We need one steering knuckle a year for the right front wheel (right as seen from the front) of a 1 kg model car. It turns and slides on an upright kingpin, by way of a plastic bush 5.05 mm across. The bush's flange rests on the knuckle 4.5 mm above the wheel's axis, and a fixed arm lies 9 mm below that axis. The wheel's axis runs 6 mm behind the kingpin's. Its steel axle, 4.03 mm thick and knurled, is pressed in from outside up to a shoulder 5.4 mm outboard of the kingpin; a clip's groove starts 10.2 mm inboard of the shoulder. An M2 ball link is bolted on 23 mm behind the kingpin and 2 mm inboard, its seat 2 mm above the wheel's axis, and can push with 45 N. Only within the rim's 42 mm bore may anything pass 4.5 mm outboard of the kingpin.

Two bores at right angles and a steering arm meet in a small space here, and only one piece is needed, so I print it in nylon powder and ream the two press seats: 5.0 mm for the bush and 3.95 mm for the axle.

The kingpin's eye is 8 mm across and 13 mm high, which leaves 1.5 mm of wall round the bush. The axle's boss is 9 mm across and grips it over 9.9 mm. That ends 0.3 mm short of the clip's groove, so the groove stays open if the piece prints long. The boss tapers to 7 mm where it enters the rim. About 1.5 mm of nylon remains between the two bores.

The steering arm is 7 mm wide and 4 mm thick. At the link's 45 N, some 12.5 mm from the boss, it bends with 45 × 12.5 / 33 mm³ = 17 MPa, well within what nylon holds. It lies flat because the load is sideways.

The model, in CadQuery:

```python
"""Right knuckle, where it sits in the car: x outboard from the car's centreline, y to the rear from the wheel's axis, z up from the floor."""

import math

import cadquery as cq

M2_CLOSE = 2.2
LEAD_IN = 0.3
FRONT_TRACK = 150
TYRE_D = 54
TYRE_W = 33
AXLE_Z = TYRE_D / 2
FRONT_HUB_Z = 3
FRONT_RIM_X = (FRONT_TRACK - TYRE_W) / 2
FLANGE_T = 0.6
STUB_SEAT = 3.95
INNER_SEAT_X = FRONT_RIM_X + FRONT_HUB_Z
KINGPIN_X = 54
KINGPIN_Y = -6
EYE_D = 8
KNUCKLE_Z = 18.5
KNUCKLE_TOP = 31.5
BUSH_SEAT = 5
KNUCKLE_BACK_X, STEER_ARM_Z, STEER_ARM_T, STEER_ARM_W = 49.5, 25, 4, 7
STEER_BALL_X, STEER_BALL_Y = 52, 17
STUB_SHOULDER_L = 1.5
KNUCKLE_NOSE_X = INNER_SEAT_X - FLANGE_T - STUB_SHOULDER_L


def lead_in(bore, mouth, inward):
    """The cone that chamfers the mouth of a bore."""
    return cq.Solid.makeCone(
        bore / 2 + LEAD_IN, bore / 2, LEAD_IN, pnt=cq.Vector(*mouth), dir=cq.Vector(*inward)
    )


eye = (
    cq.Workplane("XY", origin=(KINGPIN_X, KINGPIN_Y, KNUCKLE_Z))
    .circle(EYE_D / 2)
    .extrude(KNUCKLE_TOP - KNUCKLE_Z)
)

# The axle's boss trails the kingpin; its nose takes the axle's shoulder
boss_l = FRONT_RIM_X - 1 - KNUCKLE_BACK_X
boss = (
    cq.Workplane("YZ", origin=(KNUCKLE_BACK_X, 0, AXLE_Z))
    .circle(EYE_D / 2 + 0.5)
    .extrude(boss_l)
)
web = (
    cq.Workplane("YZ", origin=(KNUCKLE_BACK_X, 0, AXLE_Z))
    .center(KINGPIN_Y / 2, 0)
    .rect(-KINGPIN_Y, EYE_D - 1)
    .extrude(boss_l)
)
nose = cq.Solid.makeCone(
    EYE_D / 2 + 0.5,
    EYE_D / 2 - 0.5,
    KNUCKLE_NOSE_X - FRONT_RIM_X + 1,
    pnt=cq.Vector(FRONT_RIM_X - 1, 0, AXLE_Z),
    dir=cq.Vector(1, 0, 0),
)

# Steering arm, swept in for Ackermann steering
arm_dx, arm_dy = STEER_BALL_X - KINGPIN_X, STEER_BALL_Y - 2
arm = (
    cq.Workplane("XY", origin=(0, 0, STEER_ARM_Z))
    .moveTo((KINGPIN_X + STEER_BALL_X) / 2, (2 + STEER_BALL_Y) / 2)
    .slot2D(
        math.hypot(arm_dx, arm_dy) + STEER_ARM_W,
        STEER_ARM_W,
        math.degrees(math.atan2(arm_dy, arm_dx)),
    )
    .moveTo(STEER_BALL_X, STEER_BALL_Y)
    .circle(M2_CLOSE / 2)
    .extrude(STEER_ARM_T)
)

kingpin_bore = (
    cq.Workplane("XY", origin=(KINGPIN_X, KINGPIN_Y, KNUCKLE_Z - 1))
    .circle(BUSH_SEAT / 2)
    .extrude(KNUCKLE_TOP - KNUCKLE_Z + 2)
)
stub_bore = (
    cq.Workplane("YZ", origin=(KNUCKLE_BACK_X, 0, AXLE_Z))
    .circle(STUB_SEAT / 2)
    .extrude(KNUCKLE_NOSE_X - KNUCKLE_BACK_X)
)

result = (
    eye.union(boss)
    .union(web)
    .union(cq.Workplane(obj=nose))
    .union(arm)
    .cut(kingpin_bore)
    .cut(cq.Workplane(obj=lead_in(BUSH_SEAT, (KINGPIN_X, KINGPIN_Y, KNUCKLE_TOP), (0, 0, -1))))
    .cut(stub_bore)
    .cut(cq.Workplane(obj=lead_in(STUB_SEAT, (KNUCKLE_NOSE_X, 0, AXLE_Z), (-1, 0, 0))))
)
```
